The last link of a sack-lifting arm: it tilts about a level pivot, and the load hangs from its tip. 300 a year.

Positions are from the pivot's axis, x along the link.

- Pivot boss: 50 diameter, 54 long, crosswise at x = 0. Joined for good.
- Lifting cylinder: pinned at x = 700, 54 below the centre line, between two lugs 6 thick and 26 apart that are joined to the underside.
- Hanging link: on a 16 pin at x = 1,400. Its eye is 32 across and 20 wide; below the eye it is up to 28 wide. It hangs plumb while this piece tilts from 32° below level to 19° above, and can be pushed further along the link's plane.
- Load: 800 N at the tip.
- The piece's own weight is lifted every time, so keep it low.

Bending peaks over the cylinder's lugs: 800 N × 0.7 m, plus the outer half's own weight, is 0.57 kN m. I choose box section 40 × 50 × 3 in S355, which sees about 88 MPa there and weighs 3.8 kg a metre. At 40 wide, its side walls stand over the lugs, which are 38 over their outsides, so the push goes mostly into the walls and not the floor.

The tube is sawn, and its inner end is coped to the 50 boss for a close weld.

The hanging link's eye fits inside the tube on the 16 pin, held by both walls. Its lower part has to swing out through the floor, so a notch 32 wide runs from the open end to 65 behind the pin. The side walls stay whole round the pin and run 25 past it. Their lower corners are rounded at 20.

The part in build123d (millimetres):

```python
"""Boom."""

from math import floor, sqrt
from build123d import *

LEAD = 1  # lead-in chamfer of bores and shaft ends
CORNER = 6  # of plates and their openings
BOOM, BOOM_L, BOOM_NOSE, BOOM_NOSE_R = (40, 50, 3), 1400, 25, 20
BOSS_D = 50
TIP_PIN_D, TIP_NOTCH = 16, (32, 90)


def chord(d, section):
    """How far from a boss's axis a coped tube is sawn: where its inner wall meets the boss."""
    return floor(10 * sqrt((d / 2) ** 2 - (section[0] / 2 - section[2]) ** 2)) / 10


def box_section(section, x):
    """Cold-formed hollow section, EN 10219, across X at x."""
    wide, high, wall = section
    with BuildSketch(Plane.YZ.offset(x)) as sketch:
        RectangleRounded(wide, high, 2 * wall)
        RectangleRounded(wide - 2 * wall, high - 2 * wall, wall, mode=Mode.SUBTRACT)
    return sketch.sketch


def mouths(part, d):
    """The edges of the holes of that diameter."""
    return part.edges().filter_by(GeomType.CIRCLE).filter_by(lambda edge: abs(2 * edge.radius - d) < 1e-6)


BOOM_START, BOOM_END = chord(BOSS_D, (BOOM[1], BOOM[0], BOOM[2])), BOOM_L + BOOM_NOSE

with BuildPart() as part:
    extrude(box_section(BOOM, BOOM_START), amount=BOOM_END - BOOM_START)
    with Locations(Plane.XZ):
        Hole(BOSS_D / 2)
        with Locations((BOOM_L, 0)):
            Hole(TIP_PIN_D / 2)
    chamfer(mouths(part, TIP_PIN_D).filter_by_position(Axis.Y, -BOOM[0], 1 - BOOM[0] / 2), LEAD / 2)
    with BuildSketch(Plane.XY):
        with Locations((BOOM_END, 0)):
            RectangleRounded(2 * TIP_NOTCH[1], TIP_NOTCH[0], CORNER)
    extrude(amount=-BOOM[1], mode=Mode.SUBTRACT)
    with BuildSketch(Plane.XZ):  # the side walls' lower corners are rounded
        with Locations((BOOM_END - BOOM_NOSE_R, BOOM_NOSE_R - BOOM[1] / 2)):
            Rectangle(BOOM[1], BOOM[1], align=(Align.MIN, Align.MAX))
            Circle(BOOM_NOSE_R, mode=Mode.SUBTRACT)
    extrude(amount=BOOM[0], both=True, mode=Mode.SUBTRACT)

result = part.part
```
